A suspension arm on an outdoor robot swings on a pin in plain bushes. This piece stops the pin from sliding inward through them, and turns with the pin.

Measure outward from the pin's shoulder. The shoulder is 25 mm across. A 12.9 mm journal follows it, 1 mm long, then a groove, and from 3 mm on an M12 thread with a nut. The outer bush's flange is PTFE-lined bronze, 25 mm inside and 35 mm outside; its face lies 0.15 mm inward of the shoulder in mid-play. A fixed cap surrounds the place with a pocket 33 mm across, which ends at 3.55 mm. The pin floats 0.15 mm each way.

Side force in a skidding turn: 274 N. The arm swings 21° in all. Some water and grit get past the cap. We need 400 a year.

The face that rubs on the bush's lining must stay smooth in the wet, so the washer is stainless 303, turned from bar and passivated. A plated face would wear through.

The 13 mm bore fits the 12.9 mm journal. The outside is 32 mm, which leaves 0.5 mm a side in the cap's pocket and covers most of the flange. The ring that bears, from 25 to 31.4 mm inside the chamfer, has 283 mm², so 274 N presses it with 1 MPa.

It is 3 mm thick, so the nut starts where the thread does. With the pin fully outward it still clears the pocket's end by 0.4 mm. The nut clamps it against the shoulder, so the shoulder sets the end play and not the nut's torque. All edges have a 0.3 mm chamfer, so that none scrapes the lining.

CAD program (build123d, mm):

```python
"""Thrust washer."""

from collections import namedtuple
from build123d import *

Turned = namedtuple("Turned", "z0 outside inside edge", defaults=((), 0.5))
HANG = (Align.CENTER, Align.CENTER, Align.MAX)


def drilled_depth(holes):
    """A blind thread is drilled some spare pitches deeper, a blind reamed hole 1.5 mm."""
    return holes.depth + (0 if holes.through else {"thread": holes.spare * (holes.pitch or 0), "reamed": 1.5}.get(holes.kind, 0))


def core_d(holes):
    """The stock drill that goes before the tap or the reamer."""
    return round(holes.d - {"thread": holes.pitch, "reamed": 0.2, "bored": 0.4}.get(holes.kind, 0) + 0.001, 1)


THRUST_D, THRUST_BORE, THRUST_T = 32, 13, 3
THRUST_WASHER = Turned(0, [(THRUST_D, THRUST_T)], [(THRUST_BORE, THRUST_T)], 0.3)


def corners_of(turned):
    """The half section of a turned body, as (radius, z), with its square outer edges chamfered."""
    def stairs(steps):
        starts = [turned.z0, *(step[1] for step in steps)]
        return list(dict.fromkeys(point for (d, z, *taper), start in zip(steps, starts) for point in ((d / 2, start), ([d, *taper][-1] / 2, z))))

    sharp = stairs(turned.outside) + stairs(turned.inside or [(0, turned.outside[-1][1])])[::-1]
    points = []
    for k, here in enumerate(sharp):
        a, b, c = Vector(sharp[k - 1]), Vector(here), Vector(sharp[(k + 1) % len(sharp)])
        if here[0] and (b - a).normalized().cross((c - b).normalized()).Z > 0.99:
            size = min(turned.edge, 0.4 * (b - a).length, 0.4 * (c - b).length)
            points += [tuple(b + (end - b).normalized() * size)[:2] for end in (a, c)]
        else:
            points.append(here)
    return points


def section(turned):
    with BuildSketch(Plane.XZ) as sketch:
        Polygon(*corners_of(turned), align=None)
    return sketch.sketch


def drill(*patterns):
    """Cuts hole patterns into the piece that is being built."""
    for holes in patterns:
        with Locations(*holes.places):
            Cylinder(holes.d / 2, holes.depth, align=HANG, mode=Mode.SUBTRACT)
            if drilled_depth(holes) > holes.depth:
                Cylinder(core_d(holes) / 2, drilled_depth(holes), align=HANG, mode=Mode.SUBTRACT)
            if holes.counterbore:
                Cylinder(holes.counterbore[0] / 2, holes.counterbore[1], align=HANG, mode=Mode.SUBTRACT)
            if holes.countersink:
                Cone(0, holes.countersink / 2, holes.countersink / 2, align=HANG, mode=Mode.SUBTRACT)


def make_turned(turned, *patterns):
    """A piece that is one revolve and its holes."""
    with BuildPart() as piece:
        revolve(section(turned), Axis.Z)
        drill(*patterns)
    return piece.part


result = make_turned(THRUST_WASHER)
```
